This is the main insulation of a plug-on surge arrester that may stand under water. Positions are from the point where the horizontal plug axis crosses the vertical column axis.
- Bushing: collar 69 mm across and 10 mm long, its face 120 mm in front; from there a taper from 43.5 to 33.5 mm over 80 mm. It must grip and seal.
- Live conducting insert: 46 mm across, from 53 mm in front to a round end 23 mm behind; a 44 mm skirt reaches 54 mm down.
- Arrester column: smooth, 39 mm across, ending 227 mm down. No air may lie beside it.
- Earthed screen outside: starts 113 mm in front and closes 35 mm behind; inside it is 70 mm across round the plug, narrowing to 67 mm at the datum, 65 to 71 mm on the leg and 54 mm at the foot. It has a filling port on top, whose axis leaves the plug axis 8 mm behind the datum and leans 18° back. The port's bore widens outward by 20° a side, to 15 mm across at its top, 43.5 mm along that axis; a conducting plug and its glue take the last 6 mm.
- 15.3 kV to earth, 125 kV impulse.
- 20,000 a year.

Air between live and earthed faces would discharge, so the insulation is EPDM injected through the port, between screen and insert, and bonds to both. Between them it is about 10.6 mm thick at its thinnest.

Where it must grip separate pieces, it is made too small for them. The taper starts at 42 mm, 0.75 mm a side under the bushing, and about 67 mm of it is insulating surface before the live insert begins. The column's bore is 37.5 mm for a 39 mm column. Between 3 and 8 mm from its end a lip narrows it to 36.5 mm for the seal, and the entry opens to 40.5 mm so that the column can start.

The mouth ends in a cuff 76 mm across and 17 mm long, with a recess 69 mm across and 10 mm deep for the collar. The screen starts only behind the cuff, which keeps earth away from the open mouth. The bore's only undercut is the 0.5 mm lip, which strips off the core.

CAD program (CadQuery, mm):

```python
"""Insulation."""

import math

import cadquery as cq

MOUTH_X, BACK_X = -130, 42
CUFF_R, CUFF_L, CUFF_EDGE = 38, 17, 1
BARREL_R, BARREL_TAPER_X, BACK_R = 37.5, -60, 34
SHIELD_X = MOUTH_X + CUFF_L
WALL, BACK_WALL, BACK_COVE = 2.5, 7, 12
CROTCH_R = 5
STEP_BLEND = 3
NECK_R, HIP_R, LEG_R, FOOT_R = 35, 38, 35, 29.5
HIP_TOP, HIP_BOTTOM, LEG_TOP, LEG_BOTTOM, FOOT_TOP, FOOT_END = -48, -76, -81, -153, -188, -227
SQUEEZE = 0.75  # the rubber is drawn free: the arrester column (module) presses it by this much a side
BEAD_RAMP = 2
FOOT_LEAD = 1.5
LIP, LIP_H = 0.5, 8  # the lip that seals on the column: its depth a side, and how far up from the bore's end it reaches
PORT = cq.Location((8, 0, 0), (0, 18, 0))
PORT_ROOT = 26
PORT_TOP = 43.5
PORT_BORE, PORT_CONE = 15, 20  # the bore's cone is wider than the port's lean, so that its core draws straight up
PORT_STEM_L = 5
GLUE_BED = 1
RECESS_R, RECESS_L, TAPER_MOUTH_R, TAPER_EDGE = 34.5, 10, 21, 4
TAPER_END_X, TAPER_END_R = -40, 16
INSERT_R, INSERT_X, INSERT_EDGE = 23, -53, 3
LUG_BOTTOM = -33
LUG_PROUD = 1
DISC_D = 36
WRAP_T = 1.5
MODULE_D = DISC_D + 2 * WRAP_T
BORE_R = MODULE_D / 2 - SQUEEZE
ELECTRODE_H = 16
COLUMN_TOP = LUG_BOTTOM - ELECTRODE_H
SKIRT_R, SKIRT_Z = 22, COLUMN_TOP - 5  # the insert screens the electrode and the first disc's edge

# axes in the XZ workplane
AXIS_X, AXIS_Z = (1, 0, 0), (0, 1, 0)


def turned(sketch, axis=AXIS_Z):
    """The solid of an outline in the XZ plane, turned about the axis."""
    return cq.Workplane("XZ").placeSketch(sketch).revolve(360, (0, 0, 0), axis)


def corner(x, z):
    return cq.NearestToPointSelector((x, z, 0))


def elbow(wall):
    """Barrel and leg, blended at the crotch: the room inside the shield."""
    back = BACK_X - BACK_WALL
    barrel = (
        cq.Workplane("XY")
        .moveTo(back, 0)
        .lineTo(SHIELD_X, 0)
        .lineTo(SHIELD_X, BARREL_R - wall)
        .lineTo(BARREL_TAPER_X, BARREL_R - wall)
        .tangentArcPoint((back, BACK_R - wall), relative=False)
        .close()
        .val()
    )
    leg = (
        cq.Workplane("XY")
        .moveTo(0, 0)
        .lineTo(0, FOOT_END)
        .lineTo(FOOT_R - wall, FOOT_END)
        .lineTo(FOOT_R - wall, FOOT_TOP)
        .lineTo(LEG_R - wall, LEG_BOTTOM)
        .lineTo(LEG_R - wall, LEG_TOP + wall / 3)
        .lineTo(HIP_R - wall, HIP_BOTTOM + wall / 3)
        .lineTo(HIP_R - wall, HIP_TOP)
        .tangentArcPoint((NECK_R - wall, 0), relative=False)
        .close()
        .val()
    )
    barrel = cq.Sketch().face(barrel).vertices(corner(back, BACK_R)).fillet(BACK_COVE)
    leg = (
        cq.Sketch()
        .face(leg)
        .vertices(corner(HIP_R, HIP_BOTTOM) + corner(LEG_R - wall, LEG_TOP))
        .fillet(STEP_BLEND)
    )
    return turned(barrel, AXIS_X).union(turned(leg)).edges("%BSPLINE").fillet(CROTCH_R + wall)


def socket_core():
    """The bushing's room: recess and taper, open to the insert."""
    floor = MOUTH_X + RECESS_L
    outline = (
        cq.Sketch()
        .polygon([
            (TAPER_END_X, 0), (MOUTH_X, 0), (MOUTH_X, RECESS_R), (floor, RECESS_R),
            (floor, TAPER_MOUTH_R), (TAPER_END_X, TAPER_END_R), (TAPER_END_X, 0),
        ])
        .vertices(corner(floor, TAPER_MOUTH_R))
        .fillet(TAPER_EDGE)
        .reset()
        .vertices(corner(floor, RECESS_R))
        .fillet(CUFF_EDGE)
    )
    return turned(outline, AXIS_X)


def bore_core():
    """The module's room, with its lead-in and the sealing lip."""
    top, lip_r = LUG_BOTTOM + LUG_PROUD - FOOT_END, BORE_R - LIP
    return (
        cq.Workplane("XZ", origin=(0, 0, FOOT_END))
        .polyline([
            (0, 0), (BORE_R + FOOT_LEAD, 0), (lip_r, 2 * FOOT_LEAD), (lip_r, LIP_H),
            (BORE_R, LIP_H + BEAD_RAMP), (BORE_R, top), (0, top),
        ])
        .close()
        .revolve(360, (0, 0, 0), AXIS_Z)
    )


def port_cone(start, end):
    """The port's bore between two places on its axis."""
    r0, r1 = (PORT_BORE / 2 - (PORT_TOP - z) * math.tan(math.radians(PORT_CONE)) for z in (start, end))
    return cq.Solid.makeCone(r0, r1, end - start, cq.Vector(0, 0, start), cq.Vector(0, 0, 1))


def insert_outside():
    sleeve = (
        cq.Workplane("XY")
        .moveTo(INSERT_X, 0)
        .lineTo(INSERT_X, INSERT_R)
        .lineTo(0, INSERT_R)
        .tangentArcPoint((INSERT_R, 0), relative=False)
        .close()
        .val()
    )
    sleeve = cq.Sketch().face(sleeve).vertices(corner(INSERT_X, INSERT_R)).fillet(INSERT_EDGE)
    skirt = cq.Workplane("XY", origin=(0, 0, SKIRT_Z)).circle(SKIRT_R).extrude(-SKIRT_Z)
    return turned(sleeve, AXIS_X).union(skirt).edges("<Z or %BSPLINE").fillet(INSERT_EDGE)


insulation = (
    cq.Workplane("YZ", origin=(MOUTH_X, 0, 0))
    .circle(CUFF_R)
    .extrude(CUFF_L)
    .union(elbow(WALL))
    .union(cq.Workplane(obj=port_cone(PORT_ROOT, PORT_TOP - PORT_STEM_L - GLUE_BED).moved(PORT)))
    .cut(insert_outside())
    .cut(socket_core())
    .cut(bore_core())
    .edges("<X")
    .fillet(CUFF_EDGE)
)

result = insulation
```
